This part joins a landing skid's tube to the underside of a drone's 2 mm deck. One design serves all four corners, so 4,000 are needed a year.

Datum: the point where the leg's axis meets the deck's underside; x points level, the way the leg leans.

1. The leg's axis drops 35° below x.
2. The tube is 20 mm outside and 17 mm inside. It begins 36 mm along the axis.
3. An M4 bolt crosses the tube 56 mm along the axis, level and square to it.
4. One M8 screw comes down through the deck at x = 13.5 and reaches 13 mm below its underside, with about 12 kN of preload. The deck's hole there is 12 mm and pilots an 18 mm post round the screw, which clamps it between this deck and a second one 43 mm above.
5. The tube yields at 90 N m; this part must bear more.
6. It is exposed to rain and crop chemicals.

The load is a bending moment that turns through an angle, from a sloping tube into a flat deck. A forging in 6061-T6 gives that shape in one solid piece, and 4,000 a year carry the dies. Only the top face, thread, spigot and cross hole are machined.

The spigot is 16.8 mm across. Its modulus is 466 mm³, so at 240 MPa it bears 112 N m against the tube's 90. A 1 mm fillet eases the step to the 20 mm collar, and the end is chamfered to lead the tube on.

The flange is a rounded diamond, about 59 x 42 mm. It reaches some 20 mm beyond the screw on the side where a landing presses it, but the 2 mm deck is too thin to bear the clamping force out there. The joint tilts on the end of the post above, whose rim is 9 mm from the screw, and the rim's edge alone can't bear 12 kN. At 240 MPa that takes 50 mm² of the post's end, centred about 6.1 mm from the screw, so the joint holds only about 73 N m and gives before the tube, which yields at 90. The post must get a foot 26 mm across and 6 mm thick: the 50 mm² then lie about 10.7 mm from the screw, and 12 kN holds about 128 N m. The screw enters where the sloping collar lies under the flange, which gives depth for 15 mm of thread. The flange thickens from 5 mm at its edges toward the dies' parting, with 3° of draft.

The part in FreeCAD (millimetres):

```python
"""Leg root. Its spigot, bears 112 N m: more than the skid's tube, which bends first."""

import math
import FreeCAD as App
import Part
from FreeCAD import Vector

SKID_D = 20
LEG_SLOPE = 37.5
SKID_LEAN, COLLAR_L, SPIGOT_L, LEG_BOLT_AT, ROOT_FLANGE_T, ROOT_DRAFT = 30, 36, 38, 56, 5, 3
ROOT_FLANGE, ROOT_FLANGE_R, ROOT_SCREW_X, ROOT_THREAD = [(-33, 0), (8, -22.5), (38, 0), (8, 22.5)], 7, 13.5, 15


def tangent(degrees):
    return math.tan(math.radians(degrees))


LEG_WAY = Vector(1 / tangent(LEG_SLOPE), tangent(SKID_LEAN), -1).normalize()
LEG_DROP = math.degrees(math.asin(-LEG_WAY.z))
LEG_AXIS = App.Rotation(Vector(0, 1, 0), 90 + LEG_DROP)
SPIGOT_R, SPIGOT_FILLET, SPIGOT_LEAD, SHOULDER_AT, SPIGOT_END = 8.4, 1, 1.2, COLLAR_L - 0.8, COLLAR_L + SPIGOT_L


def along_leg(shape):
    """A shape drawn along z, turned to the leg's direction."""
    return shape.rotated(Vector(0, 0, 0), LEG_AXIS.Axis, math.degrees(LEG_AXIS.Angle))


def contour(points):
    """The lines of a half section (radius, z), to be revolved."""
    return Part.makePolygon([Vector(0, r, z) for r, z in points]).Edges


def root_flange():
    """It thickens toward the dies' parting."""
    side = ROOT_FLANGE[3][1]
    draft = side * tangent(ROOT_DRAFT)
    corners = [Vector(x, y, -10) for x, y in ROOT_FLANGE]
    plate = Part.Face(Part.makePolygon(corners + corners[:1])).extrude(Vector(0, 0, 20))
    plate = plate.makeFillet(ROOT_FLANGE_R, [e for e in plate.Edges if e.BoundBox.ZLength > 19])
    section = [(-side, 0), (side, 0), (side, -ROOT_FLANGE_T), (0, -ROOT_FLANGE_T - draft), (-side, -ROOT_FLANGE_T)]
    points = [Vector(-50, y, z) for y, z in section]
    return plate.common(Part.Face(Part.makePolygon(points + points[:1])).extrude(Vector(100, 0, 0)))


def leg_root_body(end):
    """A flange under the deck with a collar, whose end is given as a half section."""
    collar = contour([(0, SPIGOT_END), (0, -20), (SKID_D / 2, -20), (SKID_D / 2, SHOULDER_AT)])
    leg = Part.Face(Part.Wire(collar + end)).revolve(Vector(0, 0, 0), Vector(0, 0, 1), 360)
    leg = along_leg(leg).cut(Part.makeBox(100, 100, 50, Vector(-50, -50, -1)))
    root = leg.fuse(root_flange())

    # where the collar meets the underside of the flange
    way = LEG_AXIS.multVec(Vector(0, 0, 1))
    valleys = [
        e for e in root.Edges
        if e.CenterOfMass.z > -2 * ROOT_FLANGE_T
        and all(abs(v.Point.cross(way).Length - SKID_D / 2) < 0.01 for v in e.Vertexes)
    ]
    return root.makeFillet(1.5, valleys)


bend = SPIGOT_FILLET * (1 - math.sqrt(0.5))
spigot = contour([(SKID_D / 2, SHOULDER_AT), (SPIGOT_R + SPIGOT_FILLET, SHOULDER_AT)])
spigot.append(Part.Arc(
    Vector(0, SPIGOT_R + SPIGOT_FILLET, SHOULDER_AT),
    Vector(0, SPIGOT_R + bend, SHOULDER_AT + bend),
    Vector(0, SPIGOT_R, SHOULDER_AT + SPIGOT_FILLET),
).toShape())
spigot += contour([
    (SPIGOT_R, SHOULDER_AT + SPIGOT_FILLET),
    (SPIGOT_R, SPIGOT_END - SPIGOT_LEAD),
    (SPIGOT_R - SPIGOT_LEAD, SPIGOT_END),
    (0, SPIGOT_END),
])

root = leg_root_body(spigot)
down = Vector(0, 0, -1)
root = root.cut(Part.makeCylinder(8 / 2, ROOT_THREAD, Vector(ROOT_SCREW_X, 0, 0), down))
root = root.cut(Part.makeCylinder(6.8 / 2, ROOT_THREAD + 2, Vector(ROOT_SCREW_X, 0, 0), down))
root = root.cut(along_leg(Part.makeCylinder(4.1 / 2, 24, Vector(0, -12, LEG_BOLT_AT), Vector(0, 1, 0))))

result = root
Part.show(result)
```
